The thigh of a leg frame swings near the middle of a hip arm, and this part joins them. Take the thigh's inner face as z = 0, with the arm on the positive side.

- Thigh: two bars side by side, 40 mm in all, with reamed 8 mm holes, chamfered 0.3 mm at their mouths. The part stays fixed here. A long M6 screw reaches it from the outer side, through a handle, and must pull handle and bars tight.
- Arm: 20 mm thick, with two 8 mm bushes, their bores chamfered likewise, whose flanges add 1.2 mm on each face. It needs 0.6 mm of end play and is kept on by an M5 screw and washer.
- A bracket 3 mm high on the thigh's inner face must pass under the arm.

The bars' faces have slots 6.2 mm wide. The wearer can bend the joint with 25 N m, across the pin. Sweat reaches it. 20 a year.

25 N m on an 8 mm section settles the material: 25,000 / 49.3 mm³ = 507 MPa. The 18 mm collar needs bar over 16 mm thick, in which quenched and tempered 42CrMo4 yields at 750 or more, 1.5 times as much. The pin is turned from bar and nickel-plated against sweat.

An 18 mm collar, 3 mm thick, bridges the slot and seats on the thigh. With the bush flange it holds the arm at least 4.2 mm off, so the 3 mm bracket passes with 1.2 mm to spare. R0.4 fillets ease the collar's corners, where bending peaks.

The spigot is 39 mm long in 40 mm of bar. It ends short, so the M6 screw draws the bars against the collar.

Beyond the collar the journal is 23 mm: arm, two flanges and the end play. The M5 screw's washer seats on its end, so tightening cannot lock the arm. Both running and fixed lengths are 7.95 mm. The tapped holes are drilled 14 mm deep, which leaves the pin solid at the collar.

CAD program (CadQuery, mm):

```python
"""Hip pin. Its spigot sits in reamed holes through both thigh bars, whose face is z = 0; the arm turns beyond the collar. Both ends are tapped."""

import cadquery as cq

BAR = 20
M4, M5, M6 = 4, 5, 6
PITCH = {M4: 0.7, M5: 0.8, M6: 1}
PIVOT_HOLE = 8
RUNNING_PLAY = 0.05
LEAD_IN = 0.3
LEAD_TAPER = 0.25
PIN_D = PIVOT_HOLE - RUNNING_PLAY
THRUST_T = 1.2
END_PLAY = 0.6
SLEEVE_EXTRA = 2 * THRUST_T + END_PLAY
COLLAR_D, COLLAR_T, SPIGOT, PIN_THREAD, PIN_DRILLED, ROOT_R = 18, 3, 39, 11, 14, 0.4  # the hip pin


def journal(d, start, end):
    """(r, z) along a running or fixed diameter. The lead-ins are shallow, to leave wide end faces."""
    face, rim = d / 2 - LEAD_IN * LEAD_TAPER, d / 2
    return [(face, start), (rim, start + LEAD_IN), (rim, end - LEAD_IN), (face, end)]


PIN_ENDS, PIN_TAPS = (-SPIGOT, COLLAR_T + BAR + SLEEVE_EXTRA), (M6, M5)

low, high = PIN_ENDS
collar = cq.Workplane("XY").circle(COLLAR_D / 2).extrude(COLLAR_T)
roots = cq.selectors.BoxSelector(
    (-PIN_D, -PIN_D, -ROOT_R), (PIN_D, PIN_D, COLLAR_T + ROOT_R), boundingbox=True
)
pin = (
    cq.Workplane("XZ")
    .polyline([(0, low), *journal(PIN_D, low, high), (0, high)])
    .close()
    .revolve(360, (0, 0, 0), (0, 1, 0))
    .union(collar)
    .edges(roots)
    .fillet(ROOT_R)
)
for end, d in zip(("<Z", ">Z"), PIN_TAPS):
    pin = pin.faces(end).workplane().cboreHole(d - PITCH[d], d, PIN_THREAD, PIN_DRILLED)

result = pin
```
